Background: in an RJ45 port, eight sprung contacts press on the plug's blades. This is the kind with the forward leg, four to a port; a network card has two ports, so 160,000 a year.

Datum: x inward from the port's face, y from this contact's slot, z up from the board.

- Plug: blade edge at z 7.59 to 7.85 below the contact, near x 7; nose stops at x 9.1. Force at least 0.98 N on every plug.
- Guide slot 0.6 wide, up to x 5, with a ledge at z 8.92 from x 3.6 to 4.4 for the tip.
- Solder hole 0.7 across at x 12.6, y +1.02, in a small board from z 0.8 to 1.6.
- A plastic bar moulded round the leg grips it from z 1.6 to 3.0.
- Neighbours at 1.02 pitch rise at 24° behind the plug; their legs stand at x 13.5 and step the opposite way.
- Ceiling at z 10.2.
- Low contact resistance after many matings.

A small spring that must carry a signal and keep its force calls for phosphor bronze in spring temper, 0.4 mm thick and gold-plated. It is blanked from strip and formed on a multi-slide.

The tip rests on the ledge under preload, so the force is there as soon as a blade lifts the contact. The crest's underside waits at z 7.35, and a plug raises it by 0.24 to 0.5 mm. I estimate 1.2 to 1.8 N over that range, to be tested. Formed to the shape in which it rests, the spring would give about 2.4 N/mm x 0.24 mm = 0.6 N on the lowest blade, short of the 0.98 N needed. So the arm is formed 2.6° further down at the shoulder, at 15.6°, and the free crest lies about 0.25 mm lower, at z 7.10. The lowest blade then lifts it by 0.49 mm in all, for 2.4 N/mm x 0.49 mm = 1.2 N. The model shows this free form, with the tip 0.4 mm below its place on the ledge; a dummy plug in the port lifts it there as the contacts go in.

The arm is 0.4 mm wide where it runs in the slot and over the plug. Behind the plug's stop it widens to 1 mm, because the bending moment grows toward the leg. At rest it rises at 13°, so it passes under its 24° neighbours, which it would nearly touch at that width. Bends have a 0.8 mm inner radius, twice the thickness.

The leg steps over by 1.02 mm between z 7.2 and 5.2 to reach its hole. Inside the plastic bar it narrows to a 0.5 mm tail.

The model, in CadQuery:

```python
"""Jack contact."""

from math import cos, radians, sin, tan
import cadquery as cq

JACK_H = 11.4
STOP_X = 9.1
LEDGE_Z = 8.92
BAY_W = 14.4
MODULE_X = 16
CONTACT_PITCH = 1.02
CONTACT_W = 0.4
CONTACT_T = 0.4
CONTACT_R = 0.8
TIP_X, RAMP, CREST_X, CREST_Z = 3.7, 35, 7, 7.35
SPRING_W, TAPER_X, CROSS_ZS, TAIL_W, TAIL_ZS = 1, 11.4, (7.2, 5.2), 0.5, (2.2, 0.9)
SHORT = (12.6, 13, 1)
SHORT_FREE = 2.6  # degrees that the arm is bent beyond its rest, for preload


def polar(r, angle):
    return r * cos(radians(angle)), r * sin(radians(angle))


def bent(points, t, r):
    """The section of a sheet of thickness t along its middle line, with inner bend radius r."""
    points = [cq.Vector(*p) for p in points]

    def left(way):
        return cq.Vector(-way.y, way.x) * (t / 2)

    start = points[0] + left((points[1] - points[0]).normalized())
    section = cq.Workplane("XZ").moveTo(start.x, start.y)
    for line in (points, points[::-1]):  # up one side of the sheet and back along the other
        for a, p, b in zip(line, line[1:], line[2:]):
            u, v = (p - a).normalized(), (b - p).normalized()
            setback = (r + t / 2) * tan(u.getAngle(v) / 2)
            bend_start = p - u * setback + left(u)
            bend_end = p + v * setback + left(v)
            section = section.lineTo(bend_start.x, bend_start.y).tangentArcPoint(bend_end, relative=False)
        for corner in (line[-1] + left(v), line[-1] - left(v)):
            section = section.lineTo(corner.x, corner.y)
    return section.close()


def contact_line(leg_x, rise):
    """A contact's middle line in (x, z), at rest on the ledge: tip, knee, crest, shoulder and tail."""
    r, tip_z = CONTACT_R + CONTACT_T / 2, LEDGE_Z + CONTACT_T / 2
    dx, dz = polar(r / cos(radians((RAMP + rise) / 2)), (rise - RAMP) / 2 - 90)
    x, z = CREST_X + dx, CREST_Z + CONTACT_T / 2 + r + dz
    return [(TIP_X, tip_z), (x - (tip_z - z) / tan(radians(RAMP)), tip_z), (x, z), (leg_x, z + (leg_x - x) * tan(radians(rise))), (leg_x, TAIL_ZS[1])]


def free_line(line, angle):
    """The same line before the contact is fitted: the arm is turned down about the shoulder by this angle."""
    *arm, (x0, z0), tail = line
    c, s = polar(1, angle)
    return [*[(x0 + (x - x0) * c - (z - z0) * s, z0 + (x - x0) * s + (z - z0) * c) for x, z in arm], (x0, z0), tail]


def leg_edge(way, side):
    """One edge of a contact's leg in (y, z), from the top: it steps over by a pitch, and narrows to the tail inside the plastic bar."""
    y, wide, narrow = way * CONTACT_PITCH, side * SPRING_W / 2, side * TAIL_W / 2
    return [(wide, CROSS_ZS[0]), (y + wide, CROSS_ZS[1]), (y + wide, TAIL_ZS[0]), (y + narrow, TAIL_ZS[0]), (y + narrow, TAIL_ZS[1])]


def make_jack_contact(leg_x, rise, way, free):
    """Drawn free, as it is formed; the slot's ledge holds the tip 0.4 higher, which preloads the arm.
    A plug's blade (edge at z 7.59 to 7.85) slides under the crest, which then presses on it with 1.2 to 1.8 N.
    Short and long contacts alternate and their legs cross, so that the crosstalk of the legs opposes that of the arms."""
    sheet = bent(free_line(contact_line(leg_x, rise), free), CONTACT_T, CONTACT_R).extrude(CONTACT_PITCH + SPRING_W, both=True)

    # narrow in the plug's slots, and wider as the moment grows
    edge = [(0, CONTACT_W / 2), (STOP_X, CONTACT_W / 2), (TAPER_X, SPRING_W / 2), (TAPER_X, BAY_W / 2), (MODULE_X, BAY_W / 2)]
    plan = cq.Workplane("XY").polyline([(x, -y) for x, y in edge] + edge[::-1]).close().extrude(JACK_H)

    leg = (
        cq.Workplane("YZ")
        .polyline([(-SPRING_W / 2, JACK_H), *leg_edge(way, -1), *leg_edge(way, 1)[::-1], (SPRING_W / 2, JACK_H)])
        .close()
        .extrude(MODULE_X)
    )
    return sheet.intersect(plan).intersect(leg)


result = make_jack_contact(*SHORT, SHORT_FREE)
```
